The open end of a telescope tube is a thin rolled shell. It needs a rim that keeps it round and covers the raw edge.

From the tube's axis, at the level of the mouth:
- Shell: 378 mm outside radius, 2.5 mm thick steel, 253 mm long with the rim.
- Light passes within 255 mm radius.
- Heater mats, 6 mm thick, are stuck to the outside of the shell below the rim.
- On one side the face of a fan bracket stands 398 mm from the axis. Its two sides are folded toward the tube, and come to 392 mm from the axis.
- Loads: handling, and a 170 kg tube section being steadied by hand at its rim.
- Open to dew; stray light should not be reflected into the tube.

Make one.

A 2.5 mm shell, 756 mm across, goes out of round easily. A flat ring on its end is very stiff in that direction: 22 mm wide and 10 mm thick, from 364 to 386 mm in radius.

Outward it stands 8 mm past the shell. That covers the 6 mm heater mats with 2 mm to spare, and stays 12 mm off the fan bracket's face and 6 mm off its folded sides. Inward it reaches 11.5 mm past the shell, and is still more than 100 mm outside the light.

It is cut by laser from S235 plate, so it comes out truly round, and the rolled shell is pulled to it as it is welded. A rolled bar would need its own joint and would be no rounder than the shell. The overhang on both sides leaves a corner for the weld, and 10 mm gives a rim that hands can hold. The laser leaves its edges square and sharp: they would cut those hands, and paint would stay thin on them. So all four are rounded to 1 mm before the ring is welded on. It is painted black against stray light.

CAD program (OpenSCAD, mm):

```openscad
// Mouth lip.

$fn = 96;

MOUTH_R = 378;
LIP_T = 10;
LIP_EDGE = 1;  // radius of all four edges: hands hold them, and paint must stay on them

inner = MOUTH_R - 14;
outer = MOUTH_R + 8;

rotate_extrude($fn = 360)
    offset(r = LIP_EDGE)
        offset(delta = -LIP_EDGE)
            translate([inner, 0])
                square([outer - inner, LIP_T]);
```
